- Nipple that feeds coolant at 20 bar into a swivelling nozzle ball and seals against it, metal to metal. Datum: the housing face round the port; plus is outward.
- Port: M8 x 1, 8 deep. A copper ring 8 x 11.5 x 1 seals at the face.
- Ball: 9 in diameter, centre at +15.3, tilting 20 degrees every way. Its back is flat 3.6 behind the centre, with a 3 mm bore.
- A cap nut M12 x 1, reaching from +9.5 to +17.5, presses the ball onto this part.
- Beside it the housing steps forward to +9.5, at 10.5 mm from the nipple's axis.
- A spanner must tighten it.
- Wet all its life; 1,000 a year.

Brass C360 beds against a chromed ball and cuts freely, so I turn this from 13 mm hexagon bar and nickel plate it against coolant. The bar's own flats serve the spanner, and only 4.5 mm of hexagon is kept.

- The seat is a cone of 30 degrees a side with an 8.4 mm mouth. The ball touches it on a circle of 9 x cos 30 = 7.8 mm, safely inside the mouth.
- Pressure pushes the ball off with 2 N/mm² x 47.7 mm² = 95 N, which the cap nut must exceed.
- The length of 12.6 from the copper ring puts the cone where the ball needs it.
- A 4 mm bore is wider than the ball's own.
- Behind the hexagon, the M8 end reaches 7.5 mm and is relieved to 6.7 from 0.5 to 2.5 mm behind the hexagon. The plain 8 mm collar left inside the copper ring is 0.5 mm long and centres it. A collar of 1 mm, as long as the ring is thick, would land on the port's first thread before the ring is squeezed; this one leaves the ring 0.5 mm to give.

The model, in build123d:

```python
"""Ball seat. Origin: the hexagon's back, on the copper ring, at +1 from the housing face; z points outward."""

from math import hypot, radians, sin, tan
from build123d import *

LENGTH = 83
END = LENGTH / 2
NOSE = 51
GLAND_H = 8
GLAND_MOUTH = 8
GLAND_CONE = 20
SEALING_RING = (8.2, 11.5, 1)  # DIN 7603
SEAT_X, SEAT_AF, SEAT_CORNERS, SEAT_HEX, SEAT_MOUTH, SEAT_BORE, SEAT_CONE = END + SEALING_RING[2], 13, 15.1, 4.5, 8.4, 4, 30
BALL_D = 9
BALL_IN_GLAND = GLAND_H + GLAND_MOUTH / 2 / tan(radians(GLAND_CONE)) - BALL_D / 2 / sin(radians(GLAND_CONE))
BALL_X = NOSE + BALL_IN_GLAND
SEAT_L = BALL_X - SEAT_X - BALL_D / 2 / sin(radians(SEAT_CONE)) + SEAT_MOUTH / 2 / tan(radians(SEAT_CONE))
PORT_THREAD = (8, 1, -7.5, -2.5)
SEAT_THREAD = (12, 1, SEAT_HEX + 1.5, SEAT_L)


def cone_length(large, small, half_angle):
    return (large - small) / 2 / tan(radians(half_angle))


SEAT_OUT = [(PORT_THREAD[0], PORT_THREAD[2], 0.6), (PORT_THREAD[0], 0), (SEAT_CORNERS, 0, 1.1), (SEAT_CORNERS, SEAT_HEX, 1.1),
            (SEAT_THREAD[0], SEAT_HEX), (SEAT_THREAD[0], SEAT_L, 0.6)]
# The collar inside the copper ring is half the ring's thickness, so that the ring is squeezed before the collar lands
SEAT_GROOVES = [(6.7, PORT_THREAD[3], -SEALING_RING[2] / 2), (10.7, SEAT_HEX, SEAT_THREAD[2])]
SEAT_IN = [(SEAT_BORE, PORT_THREAD[2]), (SEAT_BORE, SEAT_L - cone_length(SEAT_MOUTH, SEAT_BORE, SEAT_CONE)), (SEAT_MOUTH, SEAT_L)]


def chamfered(contour, inside=False):
    """The contour with its chamfers written out as points."""
    across = 10 if inside else -10
    row = [(contour[0][0] + across, contour[0][1]), *contour, (contour[-1][0] + across, contour[-1][1])]
    points = []
    for before, (d, z, *size), after in zip(row, row[1:], row[2:]):
        for other in (before, after) if size else ():
            share = size[0] / hypot((other[0] - d) / 2, other[1] - z)
            points.append((d + (other[0] - d) * share, z + (other[1] - z) * share))
        if not size:
            points.append((d, z))
    return points


def turned(outside, inside=(), grooves=()):
    """A round body: its outer contour, less its bore and its outer grooves."""
    with BuildPart() as body:
        with BuildSketch(Plane.XZ):
            for contour, mode in ((outside, Mode.ADD), (inside, Mode.SUBTRACT)):
                if contour:
                    points = [(d / 2, z) for d, z in chamfered(contour, contour is inside) if d]
                    Polygon((0, contour[0][1]), *points, (0, contour[-1][1]), align=None, mode=mode)
            for root, start, end in grooves:
                with Locations((root / 2, start)):
                    Rectangle(root, end - start, align=Align.MIN, mode=Mode.SUBTRACT)
        revolve(axis=Axis.Z)
    return body.part


body = turned(SEAT_OUT, SEAT_IN, SEAT_GROOVES)
across = SEAT_AF

with BuildPart() as piece:
    add(body)
    with BuildSketch():
        RegularPolygon(across / 2, 6, major_radius=False)
    extrude(amount=across, both=True, mode=Mode.INTERSECT)

result = piece.part
```
